We need the link between a model excavator's stick and the rotator head of its grab. Take the lower swing axis, along X, as datum, with Z up.

- **Stick:** 5.5 mm wide, rounded to 2.8 mm about a 1.2 mm pin along Y, 8.4 mm above the datum. The pin is made for 8.4 mm over your part.
- **Head:** two cheeks, 3.81 mm apart at the datum and closing to 3.60 mm at a disc 6.1 mm below. A fixed 1.5 mm steel pin crosses them on the datum, and your part turns on it.
- **Drag:** an O-ring 1.4 x 0.5 on that pin, squeezed by about 15%, keeps the loose part upright.

It must swing at least 90° each way and take a 10 N pull. It is painted and used indoors; allow 0.15 mm beside moving faces. 5,000 a year.

Two pins at right angles make this a Y: a fork above, a round boss below. It is die-cast in zinc, lying flat in a two-plate die, so it needs no slides. The pin holes and the O-ring's gland are drilled in a jig.

The fork is 5.8 mm inside and 8.4 mm outside, which leaves 0.15 mm on each side of the stick. Its crotch is 3.2 mm from the pin, clear of the 2.8 mm stick end. The holes are 1.3 mm, countersunk on the outside.

The boss is 3.4 mm in diameter and 3.45 mm wide. The cheeks close downward, so its lower edge sets that width, with 0.15 mm left there on each side. The gland is 2.35 mm across: (2.35 − 1.5) / 2 = 0.425 mm for a 0.5 mm cord, a 15% squeeze. About 0.5 mm of wall remains round it.

The neck is 3 x 2.4 mm. Beside it each arm of the fork bends with 5 N × 2 mm = 10 N mm, and 10 / 2.1 mm³ is only 5 MPa.

The part in build123d (millimetres):

```python
"""Hanger."""

from math import acos, atan2, cos, hypot, radians, sin, tan
from build123d import *

EDGE = 0.35  # rounding of cast edges
END_EDGE = 0.2
BLEND = 0.25  # where the hub joins the neck
CORNER = 0.4  # inside corners of walls
DRAFT = 1
SIDE_PLAY = 0.15  # at least, on each side of an eye in its fork: 0.1 for the casting and two coats of paint
DRILL_POINT = 118
LEAD_IN = 0.2  # 90 degree countersink at the mouth of a pin hole
PIN_HOLE = 1.55  # through the hub, for the 1.5 pin
DISC_T = 2.2
YOKE_IN = 1.8
SWING_Z = 8.3
FORK_Z, FORK_R, FORK_HOLE = 8.4, 1.8, 1.3  # would take a pin of 1.2
FORK_IN, FORK_OUT = 2.9, 4.2
CROTCH_Z, SHOULDER_Z, NECK_Z, SHOULDER_R = 5.2, 4.4, 2.9, 1.2
NECK_R, NECK_T, HUB_R = 1.5, 2.4, 1.7
DRAG_ROOM_D, DRAG_ROOM_H, DRAG_SINK = 2.35, 0.6, 2.6  # the O-ring's gland in one end of the hub: 15% squeeze


def slope(angle):
    return tan(radians(angle))


HUB_HALF = YOKE_IN + (SWING_Z - HUB_R - DISC_T) * slope(DRAFT) - SIDE_PLAY


def tangent(point, centre, radius, side):
    """Where a line from the point touches the circle; side 1 lies anticlockwise from the point."""
    dx, dz = point[0] - centre[0], point[1] - centre[1]
    a = atan2(dz, dx) + side * acos(radius / hypot(dx, dz))
    return centre[0] + radius * cos(a), centre[1] + radius * sin(a)


def sharp_edges(part, inside=False):
    """The outside edges of a part, or its inside corners, that aren't rounded yet."""
    faces_at, found = {}, ShapeList()
    for face in part.faces():
        for edge in face.edges():
            faces_at.setdefault(edge, []).append(face)
    for edge, faces in faces_at.items():
        middle = edge.position_at(0.5)
        a, b = faces[0].normal_at(middle), faces[-1].normal_at(middle)
        if a.get_angle(b) > 8 and part.solid().is_inside(middle + (a - b).normalized() * 0.03) == inside:
            found.append(edge)
    return found


def drill_way(start, along, d, depth, sink):
    """What a twist drill takes out, to that depth at its full diameter, under a 90 degree countersink of the diameter sink."""
    mouth = [(0, -LEAD_IN), (sink / 2, -LEAD_IN), (sink / 2, 0), (d / 2, (sink - d) / 2)] if sink else [(0, 0), (d / 2, 0)]
    with BuildPart() as way:
        with BuildSketch(Plane.XZ):
            Polygon(*mouth, (d / 2, depth), (0, depth + d / 2 / slope(DRILL_POINT / 2)), align=None)
        revolve(axis=Axis.Z)
    return way.part.moved(Location(Plane(start, z_dir=along)))


def drill_ways(holes):
    """A hole is (start, along, diameter, depth, countersink or None)."""
    return [drill_way(*hole) for hole in holes]


def cross_hole(middle, along, half, d, both=False):
    """A hole through what is 2 x half wide, with a lead-in where the drill enters, or at both ends."""
    a, b, way = Vector(middle) - Vector(along) * half, Vector(middle) + Vector(along) * half, Vector(along)
    return [(a, way, d, 2 * half + 0.5, d + 2 * LEAD_IN)] + [(b, -way, d, 2 * LEAD_IN, d + 2 * LEAD_IN)] * both


def hanger_holes():
    return [*cross_hole((0, 0, FORK_Z), (0, 1, 0), FORK_OUT, FORK_HOLE, both=True),
            *cross_hole((0, 0, 0), (1, 0, 0), HUB_HALF, PIN_HOLE),
            ((HUB_HALF, 0, 0), (-1, 0, 0), DRAG_ROOM_D, DRAG_ROOM_H, DRAG_SINK)]


drilled = True

top, waist = FORK_Z + FORK_R + 1, (NECK_T / 2, SHOULDER_Z - 0.2)
half = [(NECK_R, 0), (NECK_R, NECK_Z), (FORK_OUT, SHOULDER_Z), (FORK_OUT, top), (FORK_IN, top), (FORK_IN, CROTCH_Z)]
flank = tangent(waist, (0, FORK_Z), FORK_R, 1)
edge = [flank, waist, (NECK_T / 2, -NECK_R - 1)]
with BuildPart() as hanger:
    with BuildSketch(Plane.YZ) as front:  # the Y
        with BuildLine():
            Polyline(half + [(-y, z) for y, z in reversed(half)])
            ThreePointArc((-NECK_R, 0), (0, -NECK_R), (NECK_R, 0))
        make_face()
        fillet([v for v in front.vertices() if 1 < v.Y < CROTCH_Z - 0.1], SHOULDER_R)
        fillet([v for v in front.vertices() if abs(v.Y - CROTCH_Z) < 0.01 and abs(abs(v.X) - FORK_IN) < 0.01], CORNER)
    extrude(amount=FORK_R + 1, both=True)
    with BuildSketch(Plane.XZ):  # the ears widen toward their holes
        with BuildLine():
            FilletPolyline(edge + [(-x, z) for x, z in reversed(edge)], radius=[6, 0.5, 0.5, 6])
            ThreePointArc((-flank[0], flank[1]), (0, FORK_Z + FORK_R), flank)
        make_face()
    extrude(amount=FORK_OUT + 1, both=True, mode=Mode.INTERSECT)
    fillet(sharp_edges(hanger.part), EDGE)
    with BuildPart() as hub:
        with BuildSketch(Plane.YZ):
            with Locations(Rot(0, 0, -90)):
                Circle(HUB_R)
        extrude(amount=HUB_HALF, both=True)
        fillet(hub.edges().filter_by(GeomType.CIRCLE), END_EDGE)
    fillet(sharp_edges(hanger.part, inside=True), BLEND)
    if drilled:
        add(drill_ways(hanger_holes()), mode=Mode.SUBTRACT)

result = hanger.part
```
